- A small cover on the rear left corner of an outdoor robot's deck. It holds a whip antenna and shields the nut and lead behind it.
- Datum: the deck's top at its rear left corner; distances run inward (to the right) and forward.
- Antenna: points rearward at the deck's rear edge, axis 51.7 inward and 9 above the deck. Its 6 mm stud reaches 7 mm in and takes a nut 10 across flats and 3 thick.
- The 1.8 mm lead comes from outside and enters from the rear through a grommet for an 8 mm hole, 37.7 inward, 9 up.
- Two M3 screws come up through the deck and stand 5.5 mm proud, at 54.7 inward, 38 forward and at 6.7 inward, 6 forward.
- Room: 65 mm inward and 75 forward, up to neighbouring screw heads. On the left the robot's side plate stands 0.3 outside the deck's edge and rises up to 17 above the deck.
- Rain, splashes, knocks on the whip; -20 to +50 °C.
- 150 a year.

At 150 a year a mould for a cover this small doesn't pay, so it is printed in PA12 powder and painted.

The height follows from the nut. It is 11.5 mm over its corners and centred 9 mm up, so it reaches 14.8 mm. A 2 mm roof over a 15 mm room gives 17 mm. The walls are also 2 mm, which leaves most of the 7 mm stud for the nut.

The box is 60.6 by 44 mm, with its rear face flush with the deck's edge, so the antenna stands clear behind. The underside is open: nut and lead are fitted first, then the box goes down on the deck.

The screws sit in two bosses of 9.6 mm, which run into the walls at opposite corners. Each has a blind hole for a melted-in M3 insert, because printed threads would wear when the box is taken off. The rear face has a 6.5 mm hole for the stud and an 8 mm one for the grommet. The top edge is chamfered 0.8 mm.

CAD program (CadQuery, mm):

```python
"""Left rear box.

x points left from the robot's middle, y rearward, z up from the deck's top. The deck's rear left corner is at x = 182.7, y = 584.
"""

import cadquery as cq

INSERT_L = {3: 5, 4: 6, 5: 7}
DRIVE = (126.4, 157)                 # the motor's axis: y, and height above the floor, which is also the hull's middle
HULL_MID, HULL_H = DRIVE[1], 65
HULL_TOP = HULL_MID + HULL_H / 2
DECK_T = 2.5
DECK_Z = HULL_TOP
DECK_TOP = DECK_Z + DECK_T
DECK_END = 584
BOX_X, BOX_Y, BOX_H, BOX_WALL = (122, 182.6), (540, DECK_END), 17, 2
BOX_SCREWS = ((128, 546), (176, 578))
ANTENNA_X, ANTENNA_Z = 131, 201
LOOP_X = 145
GROMMET_D = 8


def insert_holes(size, points):
    """Holes up from z = 0 for threaded inserts."""
    return cq.Workplane("XY").pushPoints(points).circle((size + 1) / 2).extrude(INSERT_L[size] + 1.5)


size, middle = (BOX_X[1] - BOX_X[0], BOX_Y[1] - BOX_Y[0]), (sum(BOX_X) / 2, sum(BOX_Y) / 2)

box = (
    cq.Workplane("XY", origin=(*middle, 0))
    .box(*size, BOX_H, centered=(True, True, False))
    .edges("|Z").fillet(2)
    .faces(">Z").edges().chamfer(0.8)
)
inside = cq.Workplane("XY", origin=(*middle, 0)).box(
    size[0] - 2 * BOX_WALL, size[1] - 2 * BOX_WALL, BOX_H - BOX_WALL, centered=(True, True, False)
)
posts = cq.Workplane("XY").pushPoints(BOX_SCREWS).circle(4.8).extrude(BOX_H - 1)
box = box.cut(inside).union(posts).cut(insert_holes(3, BOX_SCREWS))

for x, d in ((ANTENNA_X, 6.5), (LOOP_X, GROMMET_D)):
    box = box.cut(
        cq.Workplane("XZ", origin=(x, BOX_Y[1], ANTENNA_Z - DECK_TOP)).circle(d / 2).extrude(BOX_WALL)
    )

result = box
```
